- Closes one end of a hollow steel column and makes the bolted joint there, to a floor plate below or a boom flange above.
- The column: steel tube, 200 × 120 × 8 mm, outer corners of 16 mm radius.
- Datum: centre of the joint face, x along the 200 mm side.
- The mating plate is 20 mm thick. Four countersunk M12 × 40 screws come through it at x ±72, y ±32.
- Worst load, if one column carries the whole 135 kg patient: 1.34 kNm about y together with 0.79 kNm about x.
- A 4 mm sensor lead must pass along the column's axis.
- Indoors, wiped daily.
- Each machine has two columns with two ends each: 240 a year.

This is a weld-on end with threads, so I laser-cut it from 20 mm S235 plate, then drill and tap it. The outline repeats the tube's, 200 × 120 mm with 16 mm corners, so that the weld runs round an even edge.

Thickness follows from the screws. Of their 40 mm, 20 lie in the mating plate; the other 20 engage here, which is 1.7 diameters of M12.

With the plate tipping over its far edge, the first moment pulls 1,340 / (2 × 0.172) = 3.9 kN on a screw, and the second 790 / (2 × 0.092) = 4.3 kN. The worst screw sees 8.2 kN, about 98 MPa on its 84 mm² of thread.

The threads go right through, so they can be tapped from either face and the same piece serves all four ends. A 30 mm hole in the middle lets the lead be threaded through easily.

The part in CadQuery (millimetres):

```python
"""Tower cap. The origin is the centre of the face welded to the column; the joint face lies at z = 20."""

import cadquery as cq

TOWER = (200, 120, 8)
CAP_T = 20
FLANGE_SCREWS = [(x, y) for x in (-72, 72) for y in (-32, 32)]

result = (
    cq.Workplane("XY")
    .box(TOWER[0], TOWER[1], CAP_T, centered=(True, True, False))
    .edges("|Z")
    .fillet(2 * TOWER[2])
    .faces(">Z")
    .workplane(origin=(0, 0, CAP_T))
    .pushPoints(FLANGE_SCREWS)
    .hole(12)
    .faces(">Z")
    .workplane(origin=(0, 0, CAP_T))
    .hole(30)  # cable way
)
```
